Under the lower bearing of a small motor, an O-ring takes up the rotor's end play and passes its upward thrust of 11.6 N to the bearing. We need the piece that goes between the two.

The shaft through it is 3.99 mm. The bearing, on the upper side, has a 4 mm bore and an inner ring 5.6 mm across; outside that lies a thin shield that stands still and must not be rubbed. The O-ring, on the lower side, has a 1.5 mm cord and a 4 mm bore, and spreads to about 7.3 mm when squeezed. The hole around everything is 9 mm wide and fixed, while this piece turns with the shaft at up to 38,500 rpm. Between bearing and O-ring there is 0.7 mm of height, which sets the O-ring's squeeze. 6,000 a year.

Pressed straight on the bearing, the O-ring would reach past the 5.6 mm inner ring and drag on the shield. So the washer has a step. On the bearing's side a nose 5.2 mm across and 0.2 mm high touches the inner ring only. On the other side a flat 7.6 mm flange supports the whole squeezed O-ring, and clears the 9 mm hole by 0.7 mm all round.

The thickness is 0.7 mm over the nose. It is held closely, because any error goes straight into the O-ring's squeeze. The 4.1 mm bore slides freely over the shaft.

The load is slight: 11.6 N on the nose's 8 mm² is 1.4 MPa. Brass C360 is strong enough, doesn't rust, and turns with clean edges from bar, which suits a part this thin.

CAD program (FreeCAD, mm):

```python
"""Thrust washer."""

import FreeCAD as App
import Part
from FreeCAD import Vector

ABUTMENT_D = 5.2
THRUST_D, THRUST_BORE, THRUST_T, THRUST_NOSE = 7.6, 4.1, 0.7, 0.2       # a stepped washer keeps the O-ring off the bearing

bore, nose, flange = THRUST_BORE / 2, ABUTMENT_D / 2, THRUST_T - THRUST_NOSE

washer = Part.makeCylinder(THRUST_D / 2, flange)
washer = washer.fuse(Part.makeCylinder(nose, THRUST_NOSE, Vector(0, 0, flange)))
washer = washer.cut(Part.makeCylinder(bore, THRUST_T + 2, Vector(0, 0, -1)))

result = washer.removeSplitter()
Part.show(result)
```
